At the lower end of a tool balancer's rope, this hook carries a tool of 15 to 22 kg by a bail of 8 mm round bar; it must bear 1,100 N, and once a blow of 4.5 kN, when the main spring breaks and the balancer's fall arrest catches the tool. As it hangs over goods in damp air it must not rust. Its eye, whose centre is the datum, takes a rope thimble standing square to the hook, 6.8 mm wide and 5.8 mm deep with its rope, and with an inside radius of 7 mm. A sprung latch, 12 mm wide inside, pivots on a 2.5 mm rivet 10.5 mm to the side and 17.5 mm below, swings 39° inward and shuts against the inside of the nose 17 mm to the side and 48 mm below; its spring, 5.6 mm in bore and 5.6 mm long, sits round the pivot beside one cheek. Output is 4,000 hooks a year.

The hook needs a stainless steel that can also be hardened, because thimble and bail rub on it. I chose 420, forged, hardened to 35 HRC and polished.

Eye, bow and latch lug lie in one plane, so the dies part flat. The eye is a ring of 6.5 mm round section with a 20 mm hole. The thimble passes through easily, and the round section sits in its 7 mm bend without an edge.

The ring is the most stressed place. Taken as a free ring, it sees 0.318 x 1,100 N x 13.25 mm = 4.6 N m, and over 27 mm³ that is about 170 N/mm², well within the hardened steel. The fall arrest's blow of 4.5 kN makes it 19 N m and about 700 N/mm², and as the ring is tightly curved, its inner edge sees about 1.23 times that, 860 N/mm². That just reaches the yield of 420 at 35 HRC, roughly 850 N/mm², so the edge may give a little. The ring still bears the one blow, as its whole section yields only at 6.5³ / 6 = 46 mm³ times 850 N/mm², or 39 N m. The bow is 14 mm deep and 8 mm thick at its back.

The bowl is 22 mm wide. About 16 mm stays free between nose and lug, so the 8 mm bail still enters past the opened latch. The lug is 3 mm thick and set almost wholly to one side, which leaves 5.8 mm for the spring on the other.

The part in CadQuery (millimetres):

```python
"""Load hook."""

import math
import cadquery as cq

FORGE_DRAFT = 7
LOW_ROWS = [(-7, -11.5, 9, -10.5, 4, 4), (-4, -20, 7.5, -20, 7.5, 7.5), (0, -32, 12, -31, 8, 8), (4.5, -45, 17.5, -44, 8, 8), (7, -56, 21, -57, 8, 8),
            (4.5, -62.5, 15.5, -71, 8, 8), (-2, -65, 0, -77, 8, 8), (-10, -63, -14, -70, 7.5, 7.5), (-15, -55, -21, -57, 6.5, 6.5),
            (-18, -45, -23.5, -46, 5.5, 5.5), (-20.5, -36.5, -25, -37, 4.5, 4.5), (-22, -33.5, -24.5, -34, 2.5, 2.5)]
RING_MEAN_R, RING_T = 13.25, 6.5
LOW_LATCH = dict(pivot=(-10.5, -17.5), t=1, width=14, rivet=2.5, lug=(0.2, 2.8))


def horn(rows):
    """A hook's forged bow, lofted through its rows; both sides lean in from the parting by the draft."""
    sections = []
    for x0, z0, x1, z1, bead, web in rows:
        inner, across, edges = cq.Vector(x0, 0, z0), cq.Vector(x1 - x0, 0, z1 - z0), []
        heights = [(0, 0), (0.07, 0.7 * bead), (0.24, bead), (0.5, web), (0.76, web), (0.93, 0.7 * web), (1, 0)]
        lean = across.normalized() * math.tan(math.radians(FORGE_DRAFT))
        for side in (1, -1):
            out = cq.Vector(0, side, 0)
            edges.append(cq.Edge.makeSpline([inner + across * f + out * (t / 2) for f, t in heights],
                                            tangents=[(lean + out) * (0.4 * bead), (lean - out) * (0.4 * web)],
                                            parameters=list(range(7)), scale=False))
        sections.append(cq.Wire.assembleEdges(edges))
    return cq.Workplane(obj=cq.Solid.makeLoft(sections))


def latch_lug(lug, pivot, rivet, width, t):
    """The web that carries a latch; a boss on each side fills the latch, and one is the spring's arbor."""
    x, z = pivot
    corners = [(x - 2.5, z + 10), (x - 3.2, z - 3.2), (x + 13, z - 3.2), (x + 11, z + 3)]
    outline = (
        cq.Sketch()
        .polygon(corners + corners[:1])
        .vertices("not <X").fillet(2)
        .reset()
        .vertices("<X").fillet(3)
        .reset()
    )
    web = (
        cq.Workplane("XZ").placeSketch(outline).extrude(lug[0], taper=FORGE_DRAFT)
        .union(cq.Workplane("XZ").placeSketch(outline).extrude(-lug[1], taper=FORGE_DRAFT))
        .faces(">Y").edges().fillet(1.2)
    )
    foot, top, high = rivet / 2 + 1.45, rivet / 2 + 0.85, width / 2 - t - 0.3
    boss = (
        cq.Workplane("XY", origin=(x, 0, z))
        .polyline([(0, -high), (top, -high), (foot, 0), (top, high), (0, high)])
        .close()
        .revolve(360, (0, 0, 0), (0, 1, 0))
    )
    return web.union(boss)


ring = (
    cq.Workplane(obj=cq.Solid.makeTorus(RING_MEAN_R, RING_T / 2))
    .rotate((0, 0, 0), (0, 0, 1), 90)
    .rotate((0, 0, 0), (1, 0, 0), 90)
)
rivet_hole = (
    cq.Workplane("XZ")
    .moveTo(*LOW_LATCH["pivot"])
    .circle(LOW_LATCH["rivet"] / 2 + 0.05)
    .extrude(RING_T, both=True)
)

result = horn(LOW_ROWS).union(ring).union(latch_lug(**LOW_LATCH)).cut(rivet_hole)
```
